An analytical balance needs a rigid base between its feet and its weighing cell, because plastic would creep and tilt the cell. Positions are (x, y) in mm from a point on the centreline, with y to the rear.

- Cell: a die-cast aluminium chassis stands on top at (0, -44) and (±39.5, 100), held by M4 screws from below.
- Feet: M6 studs at (±64, -117) and M5 at (±81, 113), turned for levelling.
- Housing: hangs from M4 screws at (±76, -55) and (±76, 70).
- Cell cover: M3 screws at (±55.3, -45) and (±55.3, 115).
- Moving parts reach 4.4 mm below the top face: 15 mm wide from y = 0 to 42, then widening to 70 mm at y = 123 and ending at 144.
- Keep clear of housing posts: 15 mm diameter at (±76, -4) and (±76, 94), 6 mm at (±51, -75), 7 mm at (±63, 135).
- Room: x ±86.5 from y = -80 to 150. In front of that the housing narrows to x ±62 as far as y = -98, then leaves x ±77 round the front feet, as far as y = -130.
- Load 79 N; 5 to 35 °C; 3,000 a year.

All the interfaces lie in one plane, so a flat plate is enough. I laser-cut it from 6 mm aluminium 5083, then drill and tap it.

Aluminium grows with the chassis. A steel plate would differ by about 144 x 30 x 10e-6 = 0.04 mm between the front and rear mounts over 30 K, and would strain the cell.

The thickness gives the M6 studs six full turns of thread. It is ample for strength: each side rail carries about 40 N over 230 mm between feet, and is 55 mm wide at mid-span, so the stress is (40 x 230 / 4) / (55 x 6² / 6) = 7 MPa.

An opening, 22 mm wide in front and 75 mm at the rear, lets the moving parts hang within the plate's thickness. Notches 20 mm long pass the four large posts, 7.5 mm holes pass the two of 6 mm, and the outline steps in beside the two of 7 mm. The chassis screws get 4.6 mm clearance holes. Feet, housing and cover screw straight into the plate.

The part in build123d (millimetres):

```python
"""Bed. The four feet screw into it. It is aluminium, to grow with the chassis; the housing hangs on it, free to slide."""

from math import radians, tan
from build123d import *

DRAFT = 1


def pairs(*points):
    return [(side * x, *rest) for x, *rest in points for side in (-1, 1)]


WHEELS = pairs((64, -117))
REAR_FEET = pairs((81, 113))
MAIN_Y = -104
MAIN_SCREWS = pairs((51, -29), (51, 29))
MOUNTS, COVER_SCREWS = pairs((39.5, 100)) + [(0, -44)], pairs((55.3, -45), (55.3, 115))
BED_T = 6
BED_SCREWS = pairs((76, -55), (76, 70))


def peg(at, d, z0, z1, angle=DRAFT):
    """A round boss or core pin that narrows from z0 to z1; a negative angle widens it."""
    h, plane = abs(z1 - z0), Plane((*at, z0), z_dir=(0, 0, z1 - z0))
    return Solid.make_cone(d / 2, d / 2 - h * tan(radians(angle)), h, plane) if angle else Solid.make_cylinder(d / 2, h, plane)


def mirrored(half):
    return half + [(-x, *rest) for x, *rest in half[::-1]]


def rounded(corners):
    """A face from corners (x, y), or (x, y, radius) where they are round."""
    with BuildSketch() as plan:
        Polygon(*[c[:2] for c in corners], align=None)
        for x, y, radius in (c for c in corners if len(c) > 2):
            fillet(plan.vertices().sort_by_distance((x, y, 0))[0], radius)
    return plan.face()


def bed_outline():
    """It is cut away round the housing's posts, where the housing narrows, and under the cell's moving parts."""
    front = [(30, -95, 8), (50, -127, 4), (76, -127, 6), (76, -107, 5), (61, -98, 3), (61, -78, 2), (84, -78, 4)]
    side = [(84, -14, 3), (66, -14, 3), (66, 6, 3), (84, 6, 3), (84, 84, 3), (66, 84, 3), (66, 104, 3), (86, 104, 3), (86, 124, 5), (58, 124, 3), (58, 149, 5)]
    with BuildSketch() as plan:
        add(rounded(mirrored(front + side)))
        add(rounded(mirrored([(11, -4, 3), (11, 42, 5), (37.5, 120, 5), (37.5, 145, 1)])), mode=Mode.SUBTRACT)
        for places, d in ((MOUNTS, 4.6), ([(x, y + MAIN_Y) for x, y in MAIN_SCREWS[2:]], 7.5)):
            with Locations(*places):
                Circle(d / 2, mode=Mode.SUBTRACT)
    return plan.face()


BED_THREADS = [(at, d) for places, d in ((COVER_SCREWS, 3), (BED_SCREWS, 4), (REAR_FEET, 5), (WHEELS, 6)) for at in places]

with BuildPart() as bed:
    extrude(bed_outline(), BED_T, dir=(0, 0, 1))
    add([peg(at, d, 0, BED_T, 0) for at, d in BED_THREADS], mode=Mode.SUBTRACT)

result = bed.part
```
